- Side wall of a feed chute that drops reams of 2.5 kg into a shredding mill. Each chute has one left and one right: 300 a year.
- Datum: y rearward from the rotor axis, z up from the top of the chute's foot flange, in mm.
- Chute floor, 2 mm sheet, butts against the wall. Corners of its outer face: (-633, 663), (-112, 142), (-57, 40), (-57, 0).
- Chute roof, likewise: (-474, 821), (112, 235), (112, 0).
- The throat flange closes the upper end, along the line between the two upper corners.
- The frame offers an M8 bolt to each wall at (-433, 392) and at (-130, 60). These four bolts carry the chute.
- At assembly the chute is lowered to press a soft gasket from 10 to 7 mm, after the mill has sunk about 1.4 mm on its rubber mounts.
- Dry room; paper rubs along the inside.

The chute bends in side view but keeps one width, so its side walls can stay flat and the floor and roof take the folds. I laser-cut the wall from 2 mm DC01. Without folds it has no hand: turned over, it serves the other side, and one blank covers all 300 a year.

The outline follows floor and roof about 3 mm outside their outer faces. This ledge shows the welder where each sheet belongs and gives the weld a corner to lie in. The ends are cut to the throat flange and the foot flange.

Both bolts lie outside the channel, about 47 and 52 mm from the wall's edge. Two ears, 36 mm wide with round ends, reach out to them from the same sheet, so the chute needs no brackets of its own.

The bolt holes are upright slots, 14 mm high and 10 mm wide. An M8 bolt can move 3 mm up or down in them, enough to set the chute down on its gasket after the mill has sunk.

The model, in OpenSCAD:

```openscad
// Chute side. Drawn where it stands in the machine: y = 0 lies 915 ahead of the rotor axis,
// and z = 0 is the room's floor, 654.5 below the top of the foot flange.

$fn = 96;

SKIN = 4;
DECK_AT = [355, 1403];  // middle of the throat
CHUTE_SLOPE = 45;
TUBE = 30;
WAIST_TOP = 730;
FRONT_BEAM = [442, 1047];
LOWER_BEAM_Y = 745;
WAIST_MID = WAIST_TOP - TUBE / 2;
MILL_Y = 915;
BED_Z = 465;
CHAMBER_H = 150;
PLATE_T = 19.5;
CEILING_Z = BED_Z + CHAMBER_H;
TOP_Z = CEILING_Z + PLATE_T;
INLET_PLATE = [372, 372, 10];
THROAT = [325, 220];
CHUTE_T = 2;
// near its foot the chute floor steps rearward by CHUTE_TUCK, and its last CHUTE_SKIRT stands upright
CHUTE_TUCK = 55;
CHUTE_SKIRT = 40;
CHUTE_EAR = [90, 36];
CHUTE_SLOT = 14;
CHUTE_LEDGE = 3;
GASKET_GAP = 7;
CHUTE_Z = TOP_Z + INLET_PLATE[2] + GASKET_GAP;
FLANGE_T = 3;
THROAT_T = 5;
CHUTE_BOLTS = [[FRONT_BEAM[0] + 40, FRONT_BEAM[1]], [LOWER_BEAM_Y + 40, WAIST_MID]];
M8_LOOSE = 10;
eps = 0.01;

// A point of the deck in the side view: so far up the deck, and so far out of the throat.
function deck(up, out) = DECK_AT + [
    up * cos(CHUTE_SLOPE) - out * sin(CHUTE_SLOPE),
    up * sin(CHUTE_SLOPE) + out * cos(CHUTE_SLOPE)
];

// A line of the chute in the side view, offset from its middle toward the rear.
function chute_line(offset) =
    let (
        top = deck(offset, -SKIN - THROAT_T),
        knee = MILL_Y + offset,
        foot = CHUTE_Z + FLANGE_T,
        drop = offset > 0
            ? [[knee, foot]]
            : [[knee + CHUTE_TUCK, foot + CHUTE_SKIRT], [knee + CHUTE_TUCK, foot]]
    )
    concat([top, [knee, top[1] - (knee - top[0]) / tan(CHUTE_SLOPE)]], drop);

function reversed(points) = [for (i = [len(points) - 1 : -1 : 0]) points[i]];

// A slot along x, from the centre of one end at the origin to the other.
module slot(length, width) {
    hull() {
        circle(d = width);
        translate([length, 0]) circle(d = width);
    }
}

reach = THROAT[1] / 2 + CHUTE_T + CHUTE_LEDGE;

module side() {
    rotate([90, 0, 90])
        difference() {
            linear_extrude(CHUTE_T, center = true) {
                polygon(concat(chute_line(-reach), reversed(chute_line(reach))));
                for (i = [0, 1])
                    translate(CHUTE_BOLTS[i])
                        rotate([CHUTE_SLOPE, 0][i])
                            slot(CHUTE_EAR[0], CHUTE_EAR[1]);
            }
            // the chute is set down on its gasket once the mill has settled
            linear_extrude(CHUTE_T + 2 * eps, center = true)
                for (bolt = CHUTE_BOLTS)
                    translate(bolt - [0, (CHUTE_SLOT - M8_LOOSE) / 2])
                        rotate(90)
                            slot(CHUTE_SLOT - M8_LOOSE, M8_LOOSE);
        }
}

side();
```
